Please design the bar that closes each end of a machine cabinet's top frame. We need 24 a year.

It joins two long beams of 40 mm square section whose inner faces are 620 mm apart, and it lies flush with them above and below. A ground steel deck, 20 mm thick, rests on all of them. Take the middle of the bar's top face as datum: two countersunk M8 screws come down through the deck at 232.5 mm to either side along the bar, and reach 15 mm below its top face. They must hold after the deck has been taken off and refitted. Nothing may stand above the top face.

In the worst case the deck bears only on the two end bars, and each then carries 2.6 kN, spread along its length. The cabinet stands indoors and is painted as a whole.

The bar only has to span 620 mm, match 40 mm beams and hold two screws. I saw it from 40 x 40 x 4 mild steel tube, which welds straight between the beams with square-cut ends.

With 2.6 kN spread over it, the moment at mid-span is 2600 x 620 / 8 = 201 500 N mm. The section modulus is about 6300 mm³, so the stress is 32 MPa. The screw holes lie near the ends, where the moment is smaller.

A thread cut in the 4 mm wall would give an M8 screw only about three turns. I drill 11 mm holes at 232.5 mm either side of the middle for blind rivet nuts, which offer 9 mm of thread. Each hole is countersunk to 12.5 mm, so that the nut's head lies flush and the deck rests on the tube.

The model, in CadQuery:

```python
"""Top crossbar. It lies along x; the origin is the middle of the tube, 20 mm below the middle of the top face."""

import cadquery as cq


def pair(spacing, middle=0):
    return (middle - spacing / 2, middle + spacing / 2)


RIVET_NUT_D = 11
RIVET_NUT_HEAD = 12.5
CAB_D = 700
TUBE = 40
TUBE_WALL, TUBE_R = 4, 2
BAY_D = CAB_D - 2 * TUBE
DECK_SCREW_Y = pair(465)


def square_tube(length):
    inside = TUBE - 2 * TUBE_WALL
    return (
        cq.Workplane("XY")
        .box(length, TUBE, TUBE)
        .edges("|X")
        .fillet(TUBE_R)
        .cut(cq.Workplane("XY").box(length, inside, inside))
    )


result = (
    square_tube(BAY_D)
    .faces(">Z")
    .workplane(origin=(0, 0, TUBE / 2))
    .pushPoints([(x, 0) for x in DECK_SCREW_Y])
    .cskHole(RIVET_NUT_D, RIVET_NUT_HEAD, 90, depth=TUBE_WALL)
)
```
